This hollow spindle turns a robot's forearm and passes its cables. Distances start at the reducer's output face, which is 68 mm across with eight M6 threads on a 44 mm circle; grease behind it must stay there. A crossed-roller bearing, 80 x 165 x 22 mm, lies from 103 to 125 mm, and its inner ring has ten M5 threads on a 97 mm circle. The spindle is put in from the front through that bearing. The forearm bolts on at 140 mm with twelve M6 on a 134 mm circle, a 6 mm dowel and a 61.9 mm spigot. A lip seal for 150 mm runs between 128 and 136 mm. Four 5 mm leads and a 6 mm hose enter from the side at 33 mm through a 30 mm rubber insert. Peak torque is 137 N m. Plan for 100 a year.

The forearm's weight goes straight into the bearing, and the tube behind it carries only torque. One piece of C45, turned from bar, keeps the bearing seat and the forearm's seat true to each other, and can be hardened where the seal runs. A lip seal wants a track of at least 45 HRC, which is about 420 HB, and plain turned C45 has only about 200 HB: the lip would wear a groove in it. So the 150 mm rim is induction-hardened to at least 45 HRC, 1 mm deep, and then plunge-ground. The bearing seat and the forearm's seat are finished after the hardening, as its heat can warp them.

The tube is 76 mm outside, so it passes the 80 mm bearing, and 62 mm inside, which takes the forearm's spigot. A closed floor, 10 mm thick, keeps the grease back and takes the reducer's screws. It is bedded on the output in liquid gasket, or grease would creep out along the joint and the screws. At peak torque each of them holds 137 / (8 x 0.022) = 780 N by friction. A 2 mm rim round the floor centres it on the output.

At the front is a flange 150 mm across, which is also the seal's track. It touches only the bearing's inner ring: beyond 112 mm it steps back by 1 mm, clear of the standing outer ring. The M5 heads are sunk so that the forearm lies flat. The side window is milled through the 7 mm wall.

The part in FreeCAD (millimetres):

```python
"""Spindle of axis 4, which turns the forearm. The reducer's output face, from which the brief measures, is at z = 35, and the forearm lies toward +z."""

import math
import FreeCAD as App
import Part
from FreeCAD import Vector

LEAD = 0.5  # chamfer at the mouth of each seat
SLIP = 0.04  # play of a pilot in its seat


def ring(circle, count, start=0, z=0):
    angles = [math.radians(start + 360 * k / count) for k in range(count)]
    return [Vector(circle / 2 * math.cos(a), circle / 2 * math.sin(a), z) for a in angles]


def turned(profile):
    """Revolves a profile of (radius, z) about z."""
    points = [Vector(r, 0, z) for r, z in profile]
    face = Part.Face(Part.makePolygon(points + points[:1]))
    return face.revolve(Vector(0, 0, 0), Vector(0, 0, 1), 360)


A4_BEARING_X = 138
FOREARM_X = 175
A4_SPINDLE = [(0, 35), (34, 35), (34, 33 + LEAD), (34 + LEAD, 33), (38 - LEAD, 33), (38, 33 + LEAD),
              (38, 137), (40 - SLIP / 4, 138), (40 - SLIP / 4, 160), (56, 160), (56, 161),
              (75 - LEAD, 161), (75, 161 + LEAD), (75, FOREARM_X - 1), (74, FOREARM_X),
              (31 + LEAD, FOREARM_X), (31, FOREARM_X - LEAD), (31, 45), (0, 45)]  # the 150 rim is induction-hardened and plunge-ground for the seal

# Screws into the reducer's output
holes = [Part.makeCylinder(6.6 / 2, 10, p) for p in ring(44, 8, 22.5, z=35)]

# Screws into the bearing's inner ring, with counterbores
holes += [Part.makeCylinder(5.5 / 2, 15, p) for p in ring(97, 10, z=A4_BEARING_X + 22)]
holes += [Part.makeCylinder(10 / 2, 5.5, p) for p in ring(97, 10, z=FOREARM_X - 5.5)]

# M6 threads for the forearm, at their major diameter
holes += [Part.makeCylinder(6 / 2, 14, p) for p in ring(134, 12, 15, z=FOREARM_X - 14)]

SPINDLE_WINDOW = Part.makeCylinder(30 / 2, 13, Vector(-39, 0, 68), Vector(1, 0, 0))

# H7, with a lead-in
FOREARM_DOWEL = turned([(0, 0), (3 + LEAD, 0), (3, -LEAD), (3, -7), (0, -7)]).translated(Vector(67, 0, FOREARM_X))

result = turned(A4_SPINDLE).cut(holes + [SPINDLE_WINDOW, FOREARM_DOWEL])
Part.show(result)
```
